Small greased worm wheels in a walking robotic hand must be kept free of floor grit. Datum: wheel axis y; the link that carries the shield lies toward -x, the worm above.

- Wheel: 7.9 mm across, 3 mm thick.
- The next link's tongue swings round the wheel from -25 to 90 degrees, and at the thumb's base from -55 to 10. It has a slot 3.1 mm wide, whose floor is 5.5 mm from the axis, with corners of 1.3 mm radius. The cheeks beside it are rounded to 3.3 mm radius about the axis. The shield stays still inside that slot.
- The carrying link's end face is at x -5.3; no tongue reaches behind it. There its underside has a flat seat at z -4.2, 5 mm wide, with a round end centred on an M1.6 thread at x -7.5.
- The worm's chamber closes the wheel's top, from about z 2.9 up.
- No load but knocks from grit.
- 1,500 a year.

Between the wheel's rim, at 3.95 mm radius, and the slot's floor at 5.5 mm there is 1.55 mm for a wall and two clearances. Thin sheet suits that gap: 0.3 mm stainless 304, laser cut as a flat strip and curled over a mandrel. It needs no coating against rust.

The inside radius of 4.2 mm clears the wheel by 0.25 mm, and the outside clears the slot's floor by 1.0 mm in the middle. At the strip's edges the slot's round corners leave only 0.16 mm, so the strip must be held central while its one screw is tightened. The strip is 2.7 mm wide, 0.2 mm clear of the slot on each side, so the tongue's cheeks close most of its edges while the joint is straight. As the joint bends, a gap of about 0.9 mm opens at the front. Finer grit can still reach the teeth there, so the shield alone doesn't keep the wheel free of it: the wheels must also be cleaned and greased anew at each service. It wraps 120 degrees, from straight below the wheel up the front to the worm's chamber, and ends in a short straight lip.

Behind the link's face the strip widens to a 4.4 mm foot, which leaves metal round the 1.7 mm screw hole.

Between services the need is missed, and no shield within this brief can cure that. A lip over the wheel's sides has no room: the wheel leaves only 0.05 mm on each side of the slot, and the tongue's cheeks sweep past just outside. Nor can the cheeks grow out to the strip, as they turn close under the worm. The lead engineer must choose: accept some wear from fine grit between services, or have the hand wear a closed glove on gritty floors, which would hold back its motors' heat.

The part in CadQuery (millimetres):

```python
"""Wheel shield. Screwed under the barrel (the link that carries it), it wraps the wheel up to the worm chamber."""

import math
import cadquery as cq

MOTOR_X = -4.5  # the front of the flange of the wheel's motor
MOTOR_FLANGE = 0.8
SHIELD_R, SHIELD_T, SHIELD_W, SHIELD_WRAP = 4.2, 0.3, 2.7, 120  # a strip round each finger wheel, inside the tongue's slot
SHIELD_SCREW, SHIELD_FOOT, SHIELD_LIP = -7.5, 4.4, 0.4
BARREL_FACE = MOTOR_X - MOTOR_FLANGE


def polar(r, angle):
    return r * math.cos(angle), r * math.sin(angle)


def shield_foot():
    """Corners of the wheel shield's flat part, clockwise from the start of its curve. It widens behind the barrel's face, where no tongue reaches."""
    neck, half, tail = SHIELD_W / 2, SHIELD_FOOT / 2, SHIELD_SCREW - SHIELD_FOOT / 2
    edge = [(0, neck), (BARREL_FACE, neck), (BARREL_FACE + neck - half, half), (tail + 1.3, half), (tail, half - 1.3)]
    return [*((x, -y) for x, y in edge), *edge[::-1]]


inner, outer = ([polar(r, math.radians(SHIELD_WRAP * k / 2 - 90)) for k in range(3)] for r in (SHIELD_R, SHIELD_R + SHIELD_T))
lip = polar(SHIELD_LIP, math.radians(SHIELD_WRAP))

strip = (
    cq.Workplane("XZ")
    .moveTo(*outer[0])
    .threePointArc(outer[1], outer[2])
    .lineTo(outer[2][0] + lip[0], outer[2][1] + lip[1])
    .lineTo(inner[2][0] + lip[0], inner[2][1] + lip[1])
    .lineTo(*inner[2])
    .threePointArc(inner[1], inner[0])
    .close()
    .extrude(SHIELD_W / 2, both=True)
)
foot = (
    cq.Workplane("XY", origin=(0, 0, -SHIELD_R - SHIELD_T))
    .polyline(shield_foot())
    .close()
    .moveTo(SHIELD_SCREW, 0)
    .circle(1.7 / 2)
    .extrude(SHIELD_T)
)

result = strip.union(foot)
```
